In a rotary table, the worm shaft runs off centre in a sleeve. Swinging the sleeve takes the worm out of mesh. A hand-turned screw has to hold the sleeve in either position.

Heights are from the top of the housing, distances from the screw's axis.
- Housing: an M6 hole, 10 mm long, straight down to the sleeve.
- Sleeve: the screw bears on a waist 29 mm in diameter and 8 mm long, 10.6 mm down.
- Load: at full torque the teeth push the worm away with 137 N, 2.6 mm off the sleeve's centre. That is about 0.4 N m.
- Cross bar: 5.02 mm where it is pressed in, up to 6 mm at its end, 30 mm long. Fingers put about 1 N m on it.
- A pointer's screw heads, 11.7 mm away, stand 5.4 mm high. The bar must pass over them.
- Cutting fluid and chips.
- 1,000 needed yearly.

Finger force is enough for this lock. With 1 N m on the bar an M6 screw presses with about 1 / (0.2 x 0.006) = 830 N. At a friction of 0.1 the tip alone then holds 830 N x 0.1 x 14.5 mm = 1.2 N m, three times the load.

The thinnest section is the 4.56 mm relief under the head. It stands above the housing, so it sees only the twist, 1,000 / 18.6 = 54 MPa. The thrust runs from the housing's thread down to the tip and puts 830 / 17.9 = 46 MPa on the thread's 4.77 mm core. So free-cutting steel will do, turned in one piece and blackened.

The screw is 18 mm long under the head. When it bears on the sleeve, the head stands 7.4 mm above the housing, which leaves travel for wear. The cross hole is 6 mm further up, so the bar passes about 5 mm above the pointer's screws.

The head is 10 mm across and 11 mm high. That leaves 2.5 mm of steel on each side of the 5 mm hole. The chamfered tip has a 4.5 mm flat and stays well inside the sleeve's waist.

The model, in build123d:

```python
"""Sleeve lock screw. z = 0 is the underside of its head, 7.4 mm above the top of the housing when the tip bears on the sleeve."""

from math import radians, tan
from build123d import *

LOCK_HEAD_D = 10
LOCK_HEAD_H = 11
LOCK_L = 18
BAR_Z = 6
BAR_D = 5
EDGE = 0.8


def radial(radius, angle, z):
    """A place on a round face, its z axis pointing outward."""
    return Rot(0, 0, angle) * Pos(radius, 0, z) * Rot(0, 90, 0)


def turned(points, mode=Mode.ADD):
    """Revolves an outline of (radius, z) about Z."""
    with BuildSketch(Plane.XZ) as section:
        Polygon(*points, align=None)
    return revolve(section.sketch, Axis.Z, mode=mode)


def drilled(places, d, depth, point=True):
    """Blind holes down the z axis of each place."""
    tip = [(0, -depth - d / 2 / tan(radians(59)) * point)]
    with BuildPart(mode=Mode.PRIVATE) as drill:
        with BuildSketch(Plane.XZ):
            Polygon((0, 1), *tip, (d / 2, -depth), (d / 2, 1), align=None)
        revolve(axis=Axis.Z)
    add([place * drill.part for place in places], mode=Mode.SUBTRACT)


def stud(d, length, relief):
    """Outline of a threaded end below z = 0, with its relief."""
    return [(0, -length), (d / 2 - d / 8, -length), (d / 2, d / 8 - length), (d / 2, -relief), (0.38 * d, -relief), (0.38 * d, 0)]


def headed_screw(d, head_d, head_h, length):
    turned([*stud(d, length, 2), (head_d / 2, 0), (head_d / 2, head_h - EDGE), (head_d / 2 - EDGE, head_h), (0, head_h)])


with BuildPart() as screw:
    headed_screw(6, LOCK_HEAD_D, LOCK_HEAD_H, LOCK_L)
    drilled([radial(LOCK_HEAD_D / 2, 0, BAR_Z)], BAR_D, LOCK_HEAD_D, point=False)

result = screw.part
```
